The cart's frame has two box girders, and this piece closes one of them from below. Take the girder's middle, at the level of the web feet, as datum. Two webs, 8 mm thick, stand on the piece with their outer faces 65 mm either side of the centreline. Their feet run 2,190 mm each way from the middle; beyond that the web ends slope up at 45 degrees. The middle of the top plate's thickness lies 285 mm above the feet.

Cross ties meet the inner edge every 500 mm and will be cut to suit it. Worst bending is 37 kN m at mid-length, and it stretches this side. The girder is shut last, so its joints can then be reached only from outside. Guard tubes will be welded across underneath, 544 and 1,700 mm ahead. It works indoors. We need 80 a year.

This is the tension flange of a box, so it needs area and a good weld. I use S235 flat, 150 x 10 mm, sawn to 4,400 mm. A stock section leaves only the two ends to cut.

Its middle lies 5 mm below the web feet, which makes the lever to the top plate 290 mm. The pull is 37 kN m / 0.29 m = 128 kN; over 1,500 mm² that is 85 MPa, even if the webs carry nothing. The steel yields at 235 MPa.

The webs are 130 mm apart over their outer faces, so the flat stands out 10 mm on each side. That ledge carries a fillet weld laid from outside, the only side still open. The same 10 mm continues past the web feet at each end. There are no holes to weaken the flange.

The part in build123d (millimetres):

```python
"""Girder bottom.

x runs across the girder and y along it, from its middle; z = 0 is the underside, 10 mm below the web feet.
"""

from build123d import *

FLANGE_T = 10
GIRDER_W = 150
GIRDER_H = 300
GIRDER_INSET = 10
GIRDER_WEB_H = GIRDER_H - 2 * FLANGE_T
GIRDER_WEB_L = 4940  # at the top; the ends are cut back at 45 degrees
BASE = (Align.CENTER, Align.CENTER, Align.MIN)
width = GIRDER_W
thickness = FLANGE_T
length = GIRDER_WEB_L - 2 * GIRDER_WEB_H + 2 * GIRDER_INSET

with BuildPart() as bar:
    Box(width, length, thickness, align=BASE)

result = bar.part
```
